In a nail-grinding tool, a small spring presses the burr onto the nail, and a load cell above measures the spring's push. This part links the two. Heights count from the cell's underside, down being negative.

- Cell: 13 mm across, M3 thread 3.6 mm deep in its underside.
- Spring: 6 mm outside, 0.4 mm wire, 13 mm long when fitted. It must not wander sideways.
- The spring's lower end stands in a cup of 6.6 mm bore, whose floor lies at -14 and rises to -6 at full stroke.
- Nothing but the spring may ever push on the cell; its most is 2.6 N.
- The tool is used in clinics and gets damp-wiped.
- Demand is two pieces a year.

The load is tiny, so the lengths matter more than strength. A 1 mm collar, 6 mm across like the spring, sits against the cell and puts the spring's upper end at -1, which leaves exactly its fitted 13 mm above the cup's floor.

Below the collar a pin of 4.8 mm enters the spring, whose inside is 5.2 mm, so 0.2 mm all round keeps it centred without rubbing. The pin is 3 mm long and ends at -4. At full stroke the cup's floor comes up to -6, so 2 mm remain and the cell still feels only the spring.

An M3 stud, 3 mm long, screws into the cell and cannot bottom in its 3.6 mm hole. A 2.3 mm relief at the stud's root lets the collar seat flat.

It is turned from stainless 303, which machines freely and won't rust: first the stud, then the pin, held in soft jaws.

The model, in build123d:

```python
"""Plunger. Screwed into the load cell, it is the spring's upper seat and nothing else, so the cell never bears more than the spring's 2.6 N. The cell's underside, from which the brief counts heights, lies at z = 61 here."""

from build123d import *

BARREL_TOP = 69
SPRING_D = 6
SPRING_FITTED = 13
CELL_H = 8
PLUNGER_PIN, PLUNGER_COLLAR, PLUNGER_STUD = (4.8, 3), 1, 3
CELL_Z = BARREL_TOP - CELL_H
SPRING_Z = CELL_Z - PLUNGER_COLLAR - SPRING_FITTED


def outline(points, rounds=(), plane=Plane.XY):
    """A polygon; rounds gives (corner, radius)."""
    with BuildSketch(plane) as plan:
        with BuildLine():
            Polyline(*points, close=True)
        make_face()
        for corner, radius in rounds:
            fillet(plan.vertices().sort_by_distance((*points[corner], 0))[0], radius)
    return plan.sketch


def turned(profile, mode=Mode.ADD):
    revolve(outline(profile, plane=Plane.XZ), Axis.Z, mode=mode)


SPRING_TOP = SPRING_Z + SPRING_FITTED
PLUNGER_OUTSIDE = [(PLUNGER_PIN[0] / 2 - 0.5, SPRING_TOP - PLUNGER_PIN[1]), (PLUNGER_PIN[0] / 2, SPRING_TOP - PLUNGER_PIN[1] + 0.5), (PLUNGER_PIN[0] / 2, SPRING_TOP),
                   (SPRING_D / 2, SPRING_TOP), (SPRING_D / 2, CELL_Z), (1.5, CELL_Z), (1.5, CELL_Z + PLUNGER_STUD - 0.3), (1.2, CELL_Z + PLUNGER_STUD)]
PLUNGER_RELIEF = (2.3, CELL_Z, CELL_Z + 1)  # of the M3 stud

d, z0, z1 = PLUNGER_RELIEF
with BuildPart() as plunger:
    turned([(0, PLUNGER_OUTSIDE[0][1]), *PLUNGER_OUTSIDE, (0, PLUNGER_OUTSIDE[-1][1])])
    turned([(d / 2, z0), (2, z0), (2, z1), (d / 2, z1)], Mode.SUBTRACT)

result = plunger.part
```
